A parking brake's hand lever, its ratchet and its output crank all sit on this shaft. Datum: middle of the front bearing, distances rearward.

- Bearings: bronze, 25 mm bore, −28 to 28 mm and 650 to 706 mm, in an aluminium frame.
- Ratchet: 8 mm cross pin at 37.5 mm, level when the others are upright.
- Lever hub: 8 mm upright pin at 295 mm.
- Locating collar: 6 mm upright pin at 641.8 mm.
- Crank: 8 mm upright pin at 728 mm.
- A second lever turns freely from 750 to 794 mm, kept on by a washer and an M8 screw.
- A 550 N kick, 0.5 m up the lever, is stopped at the crank.
- The frame grows and shrinks with heat.
- Four a year.

The kick sends 550 × 0.5 = 275 N m from the lever hub to the crank, so the shaft is sized in twist at its pin holes. A solid bar of 24.9 mm with an 8 mm hole keeps about 2,200 mm³ of section, which gives 275,000/2,200 = 125 MPa. I choose 420 stainless, which also suits the bronze bearings.

The shaft has one diameter throughout. It is sawn from bar and ground, with no shoulders, so every part slides on from an end, and the fixed ones are held by pins. The collar and the crank hold it lengthwise at the rear bearing, and the front end stays free to move as the frame grows.

It is 823.7 mm long and ends just behind the free lever. The washer therefore seats on the shaft and leaves that lever its play. The 0.1 mm taken off the diameter keeps it turning where pressed bearings close up.

The part in FreeCAD (millimetres):

```python
"""Brake shaft. z runs rearward from its front end, which lies 29.5 ahead of the front bearing's middle; +X is up."""

import FreeCAD as App
import Part
from FreeCAD import Vector

BUSH_FLANGE_T = 3
END_PLAY = 0.2
SHAFT_D = 25
SHAFT_PIN_D = 8
FOOT_T = 50
NEAR_FOOT_Y = 240
FAR_FOOT_Y = 918
HUB_T = 38
BRAKE_Y = 1012
PARK_Y = 535
PARK_LANE_Y = 968
SHAFT_FLOAT = 1.5
SHAFT_COLLAR_T = 16
SHAFT_COLLAR_Y = FAR_FOOT_Y - FOOT_T / 2 - BUSH_FLANGE_T - END_PLAY - SHAFT_COLLAR_T / 2
SHAFT_FROM, SHAFT_TO = NEAR_FOOT_Y - FOOT_T / 2 - BUSH_FLANGE_T - SHAFT_FLOAT, BRAKE_Y + HUB_T / 2 + BUSH_FLANGE_T + END_PLAY
RATCHET_T = 16
RATCHET_Y = NEAR_FOOT_Y + FOOT_T / 2 + BUSH_FLANGE_T + SHAFT_FLOAT + RATCHET_T / 2
FREE_RUN = 0.1
LEAD = 0.5  # lead-in chamfer
PITCH = {4: 0.7, 5: 0.8, 6: 1, 8: 1.25, 10: 1.5, 12: 1.75}
TAP_DRILL = {4: 3.3, 5: 4.2, 6: 5, 8: 6.8, 10: 8.5, 12: 10.2}
POINT = 0.3  # a drill's point, in diameters
X, Y, Z = Vector(1, 0, 0), Vector(0, 1, 0), Vector(0, 0, 1)


def thread_steps(m, depth):
    core, drilled = TAP_DRILL[m], depth + round(3 * PITCH[m])
    return [(m, depth), (core, depth), (core, drilled), (0, drilled + POINT * core)]


def tapped(z, m, depth):
    """The tool for a tapped hole on the axis, down from height z."""
    steps = [(0, 0), (m, 0), *thread_steps(m, depth), (0, 0)]
    rim = Part.makePolygon([Vector(d / 2, 0, z - down) for d, down in steps])
    return Part.Face(rim).revolve(Vector(0, 0, 0), Z, 360)


def hole(point, out, d, depth, above=1):
    """The tool for a through hole at a point of a surface that looks along out."""
    return Part.makeCylinder(d / 2, depth + 2 * above, point + out * above, out * -1)


r = (SHAFT_D - FREE_RUN) / 2
length = SHAFT_TO - SHAFT_FROM

shaft = Part.makeCylinder(r, length)
shaft = shaft.makeChamfer(LEAD, [e for e in shaft.Edges if isinstance(e.Curve, Part.Circle)])
shaft = shaft.cut(tapped(length, 8, 19))
for y in (PARK_Y, PARK_LANE_Y):
    shaft = shaft.cut(hole(Vector(r, 0, y - SHAFT_FROM), X, SHAFT_PIN_D, 2 * r))
shaft = shaft.cut(hole(Vector(0, r, RATCHET_Y - SHAFT_FROM), Y, SHAFT_PIN_D, 2 * r))
shaft = shaft.cut(hole(Vector(r, 0, SHAFT_COLLAR_Y - SHAFT_FROM), X, 6, 2 * r))

result = shaft
Part.show(result)
```
